- Ties the rear of a delivery robot's upper bay frame to its plastic skin, at two heights. 6,000 a year.
- Datum: middle of the rail, on the rear faces of two uprights; x across, y rearward. All points lie at one height.
- Uprights: M4 screws come through them from the front at x ±75.
- Side shells: screw bosses end at x ±173, y 20. Their 3.5 mm tapping screws are driven from inside.
- Rear panel: carries two 6 mm ball studs at x ±155, which snap into rubber catches. A catch needs a 9 mm hole in 1.5 mm sheet, with its rear face at y 30.
- A flat wiring harness climbs near the middle and needs a surface for a stick-on clamp 49 wide and for stick-on plugs up to 26 high, all within x ±52.
- Fans limit the height to 20 mm above and below the line.
- Load: the panel is pulled off by hand, straight back. Dry rooms.

Three neighbours meet the rail on three planes, so I fold one strip to reach them all and need no brackets. It is 1.5 mm DC01, the sheet the catches want, and 26 mm high.

The web lies on the uprights, with holes for M4 clinch nuts behind it, and leaves a flat for the harness clamp and plugs. At x ±173 the sides turn rearward and take the shell screws. At y 30 the ends turn inward by 29 mm and hold the catches, each on a short lip beside a corner. The web runs on 98 mm from its nut to that corner and alone would give about 0.1 mm per newton of pull; the shell's screw holds the corner, so the shells must be on before the panel is pulled.

Laser cutting puts every hole in the flat blank. The inward lips would foul a straight punch on the last bends, so those are made with a gooseneck. Zinc plating is enough indoors.

The part in build123d (millimetres):

```python
"""Upper rail. Here y runs forward, and the uprights' rear faces, the brief's y 0, lie at y -174."""

import math
from build123d import *

X, Y, Z = Vector(1, 0, 0), Vector(0, 1, 0), Vector(0, 0, 1)
HANDS = (1, -1)  # right, left
PANEL_SCREW_X, PANEL_SCREW_Z = 177, (320, 547)
CATCH_D = 9
TIERS = [Location(), Location((0, -25, 343))]
UPRIGHT_T = 10
REAR_UPRIGHT = (75, -144)
RAIL_T, RAIL_H = 1.5, 26
RAILS = [(190, -192, PANEL_SCREW_X, -170, PANEL_SCREW_Z), (173, -204, 155, -194, (663, 813))]  # by tier: half width, rear y, panel screws' x, side screws' y, heights
CLEAR = {3: 3.4, 4: 4.5, 5: 5.5, 6: 6.6, 2.9: 3.3, 3.5: 4.2}
CLINCH = {3: (4.2, 6.3, 1.5), 4: (5.4, 7.9, 2), 5: (6.4, 8.7, 2), 6: (8.7, 11, 4)}  # shank, body, height


def upright(face):
    return face if face.normal_at().Z > 0 else -face


def outline(points):
    """A face through corners (u, v) or (u, v, radius)."""
    corners = []
    for before, here, after in zip([points[-1], *points], points, [*points[1:], points[0]]):
        p = Vector(here[:2])
        if len(here) < 3 or not here[2]:
            corners.append([p])
            continue
        a, b = (Vector(before[:2]) - p).normalized(), (Vector(after[:2]) - p).normalized()
        half = math.radians(a.get_angle(b)) / 2
        run = here[2] / math.tan(half)
        corners.append([p + a * run, p + (a + b).normalized() * here[2] * (1 / math.sin(half) - 1), p + b * run])
    edges = []
    for corner, following in zip(corners, [*corners[1:], corners[0]]):
        if len(corner) == 3:
            edges.append(Edge.make_three_point_arc(*corner))
        if (following[0] - corner[-1]).length > 1e-6:
            edges.append(Edge.make_line(corner[-1], following[0]))
    return upright(Face(Wire(edges)))


def bent(line, thickness, radius):
    """The section of a sheet that is bent along this middle line."""
    points, sides = [Vector(p) for p in line], {1: [], -1: []}
    ways = [(b - a).normalized() for a, b in zip(points, points[1:])]
    for p, a, b in zip(points, [ways[0], *ways], [*ways, ways[-1]]):
        mitre, turn = Z.cross(a + b) / (1 + a.dot(b)), a.cross(b).Z
        for side, corners in sides.items():
            q = p + mitre * side * thickness / 2
            corners.append((q.X, q.Y, 0 if abs(turn) < 1e-6 else radius + thickness * (turn * side < 0)))
    return outline(sides[1] + sides[-1][::-1])


def along_z(face, z0, z1):
    return Solid.extrude(Pos(Z=z0) * face, Z * (z1 - z0))


def rod(start, way, d, length, draft=0):
    """A cylinder, or a cone that widens by its draft."""
    plane = Plane(start, z_dir=way)
    return Solid.make_cone(d / 2, d / 2 + length * math.tan(math.radians(draft)), length, plane) if draft else Solid.make_cylinder(d / 2, length, plane)


def on(place, *point):
    """A point given in a plane's or a place's own coordinates."""
    return ((place.location if isinstance(place, Plane) else place) * Pos(*point)).position


def rail_back(tier):
    return on(TIERS[tier], 0, REAR_UPRIGHT[1] - UPRIGHT_T / 2).Y


tier = 1

half, rear, x, y, _ = RAILS[tier]
back, side, end = rail_back(tier) - RAIL_T / 2, half - RAIL_T / 2, rear + RAIL_T / 2
with BuildPart() as part:
    add(along_z(bent([(11 - x, end), (-side, end), (-side, back), (side, back), (side, end), (x - 11, end)], RAIL_T, RAIL_T), -RAIL_H / 2, RAIL_H / 2))
    for s in HANDS:
        add([rod((s * REAR_UPRIGHT[0], back + 2, 0), -Y, CLINCH[4][0], 4), rod((s * half, y, 0), -X * s, CLEAR[3.5], RAIL_T),
             rod((s * x, rear, 0), Y, CATCH_D if tier else CLINCH[4][0], RAIL_T)], mode=Mode.SUBTRACT)

result = part.part
```
